A position switch must stand beside a robot's turntable and feel a cam that passes. Design its support; 1,500 a year, outdoors.

Datum: the middle of a level shelf on the base; x points away from the turntable.
- The shelf runs from x = −30 to 28 mm and has two M6 threads at x = 8, 45 mm either side of the middle.
- The switch weighs 0.7 kg. Its back face stands upright at x = −16.2 mm, with two M6 threads 224 mm up, 28 mm either side of the middle.
- Its 8 mm plunger comes out of that face 265 mm up and stands out 8.8 mm towards the turntable.
- The turntable's edge is at x = −26 mm, and the cam's crest at x = −22.5 mm, at the plunger's height. Nothing else may touch them. Both, with their screws, lie more than 255 mm up.
- The plunger's gap must be adjustable by about 0.5 mm each way.

Thickness decides this part. The support lies between the switch and the cam, where 22.5 − 16.2 = 6.3 mm is free. Steel of 4.76 mm leaves 1.5 mm to the crest; the next plate, 6.35 mm, would touch it.

One strip is laser-cut and bent twice: a foot on the shelf, an upright back, and a top edge turned outward at 306 mm. That edge stiffens the free end of a tall, thin back. The strip is 146 mm wide, which leaves room for foot screws 90 mm apart.

The plunger passes through a 12 mm hole with 2 mm to spare all round. The whole bracket shifts on its foot to set the gap: the plunger's tip goes 1 mm off the turntable's edge, give or take 0.5 mm. Even at the near end of that, the cam clears the back by 1 mm.

Round 7.5 mm holes in the foot would shift 0.75 mm each way, which is enough only for an exactly square bend. A press brake keeps to about 1°, which at the plunger's height is 265 × tan 1° = 4.6 mm: the back would strike the cam, or the plunger would miss it. So the foot has two slots along x, 7 mm wide and 18 mm long, with washers under the screw heads. They give the M6 screws 6 mm each way, enough for the bend and the gap together: 4.6 + 0.5 = 5.1 mm. They also let the back reach the cam, so the gap is set before the turntable first turns. The finish is powder coat.

The model, in CadQuery:

```python
"""Switch bracket. The origin is the middle of the shelf and X points away from the turntable, but Y is up and Z runs across the strip."""

import cadquery as cq

STOUT = 4.76
CLEAR = {3: 3.4, 4: 4.5, 5: 5.5, 6: 6.6, 8: 9, 10: 11, 12: 13.5, 16: 17.5, 20: 22, 24: 25}

SWITCH_BACK = -21
FOOT_SLOT = (7, 18)  # across the strip and along it: sets the plunger's gap, and makes up for a bend that is 1 degree out
WIDTH = 146
TOP = 306 + STOUT / 2
RADIUS = round(1.5 * STOUT)


def make_switch_bracket():
    strip = (
        cq.Workplane("XY", origin=(0, 0, -WIDTH / 2))
        .polyline([
            (24, 0), (SWITCH_BACK, 0), (SWITCH_BACK, TOP), (12, TOP),
            (12, TOP - STOUT), (SWITCH_BACK + STOUT, TOP - STOUT), (SWITCH_BACK + STOUT, STOUT), (24, STOUT),
        ])
        .close()
        .extrude(WIDTH)
        .edges("|Z and >>X[1]").fillet(RADIUS)
        .edges("|Z and <X").fillet(RADIUS + STOUT)
    )

    back = cq.Workplane("YZ", origin=(SWITCH_BACK, 0, 0))
    fixings = back.pushPoints([(224, -28), (224, 28)]).circle(CLEAR[6] / 2).extrude(STOUT)
    plunger = back.center(224 + 41, 0).circle(12 / 2).extrude(STOUT)

    across, along = FOOT_SLOT
    slots = (
        cq.Workplane("XZ")
        .pushPoints([(8, -45), (8, 45)])
        .rect(along, across)
        .extrude(-STOUT)
        .edges("|Y").fillet(2)
    )
    return strip.cut(fixings).cut(plunger).cut(slots)


result = make_switch_bracket()
```
